This is the outer end wall of a small lidded tray. The user pulls the tray out by a knob on this wall, and the lid hinges on its upper edge. The datum is the middle of the lower edge, on the outer face.

- Side walls: their rebates take an end 8 mm thick, from -85 to +85 mm, 56 mm high.
- Floor: 3 mm thick, underside 4 mm up, edge 4.5 mm behind the outer face, carrying 0.5 kg.
- Two butt hinges, 20 mm long, centred at ±62 mm. The pin axis is 0.4 mm outside the outer face and 56.15 mm up. Leaves are 0.7 mm thick and knuckles 2.7 mm across, with the leaf's seat tangent to the knuckle. Leaf screws are 2 x 10 mm, 4.6 mm inward of the pin and 6 mm either side of each hinge's middle.
- Knob: on the outside, 29 mm up on the centre line. Its foot has a pilot for a 3 x 20 countersunk wood screw. The pull is up to 15 N.

Indoor use; 40,000 a year.

Pine strip, 170 x 56 x 8 mm with the grain lengthwise, fills the side walls' rebates. The router cuts a floor groove 3.3 mm high and 4 mm deep along its whole length, since the sides hide both ends.

With the pin 0.15 mm above the edge and 1.35 mm above the leaf's seat, each hinge needs a recess 1.2 mm deep. I make it 20.6 mm long, for 0.3 mm of room at each end, and run it across the full thickness so that the cutter passes straight through.

The leaf screws fall 4.2 mm from the outer face, close to the middle of the edge. Their 1.4 mm pilots leave at least 3 mm of wood on either side and go 10.5 mm deep.

The knob's screw comes from inside, through a 3.2 mm hole with a 6.6 mm countersink, so the head stays below the surface and 12 mm of screw reaches the knob.

The part in FreeCAD (millimetres):

```python
"""Knob wall."""

import FreeCAD as App
import Part
from FreeCAD import Vector

WIDTH = 178
TIER = 56  # height of the tray
WALL = 8
EASE = 0.5  # bevel on the outer edges; the corners get theirs when the glued boxes are sanded
LIP = 4  # what a corner rebate leaves of a side
FLOOR_T = 3
GROOVE_Z, GROOVE_DEEP = 4, 4  # floor groove
FIT = 0.3  # room over a floor and beside a hinge leaf
END = WIDTH - 2 * LIP
GROOVE_W = FLOOR_T + FIT
END_KNOB_Z = 29
CLEAR_D, SINK_D, HINGE_PILOT_D = 3.2, 6.6, 1.4  # the knob screw's hole and countersink, and the leaf screws' pilots
HINGE_PILOT = 10.5
HINGE_L = 20  # length along the pin
HINGE_K = 2.7  # knuckle diameter
HINGE_HX = [4.6, 4.6]  # each hole of a leaf: from the pin's axis
HINGE_HY = [-6, 6]  # each hole of a leaf: along the pin, from the middle
HINGE_AT = [-62, 62]  # across the box
LID_GAP, PIN_OUT = 0.3, 0.4  # against binding: gap at the hinge side, and the pin outside the end face
RECESS_L, RECESS_DEEP = HINGE_L + 2 * FIT, (HINGE_K - LID_GAP) / 2
HINGE_HOLES = [(at + along, inward - PIN_OUT) for at in HINGE_AT for along, inward in zip(HINGE_HY, HINGE_HX)]


def wall(length, height, thickness):
    """A planed strip along x, standing on z = 0 with its outer face on y = 0."""
    groove_y = thickness - GROOVE_DEEP
    groove_top = GROOVE_Z + GROOVE_W
    profile = [
        (EASE, 0),
        (thickness, 0),
        (thickness, GROOVE_Z),
        (groove_y, GROOVE_Z),
        (groove_y, groove_top),
        (thickness, groove_top),
        (thickness, height),
        (EASE, height),
        (0, height - EASE),
        (0, EASE),
    ]
    points = [Vector(-length / 2, y, z) for y, z in profile]
    return Part.Face(Part.makePolygon(points + points[:1])).extrude(Vector(length, 0, 0))


def hinge_wall(strip, edge):
    """Cuts two hinge recesses and their pilots into the edge at that height."""
    recesses = [
        Part.makeBox(RECESS_L, WALL, 2 * RECESS_DEEP, Vector(x - RECESS_L / 2, 0, edge - RECESS_DEEP))
        for x in HINGE_AT
    ]
    pilots = [
        Part.makeCylinder(HINGE_PILOT_D / 2, HINGE_PILOT, Vector(x, y, edge), Vector(0, 0, -1))
        for x, y in HINGE_HOLES
    ]
    for tool in recesses + pilots:
        strip = strip.cut(tool)
    return strip


def make_end_wall():
    return wall(END, TIER, WALL)


knob_at, outward = Vector(0, WALL, END_KNOB_Z), Vector(0, -1, 0)
clearance = Part.makeCylinder(CLEAR_D / 2, WALL, knob_at, outward)
sink = Part.makeCone(SINK_D / 2, 0, SINK_D / 2, knob_at, outward)
result = hinge_wall(make_end_wall(), TIER).cut(clearance.fuse(sink))
Part.show(result)
```
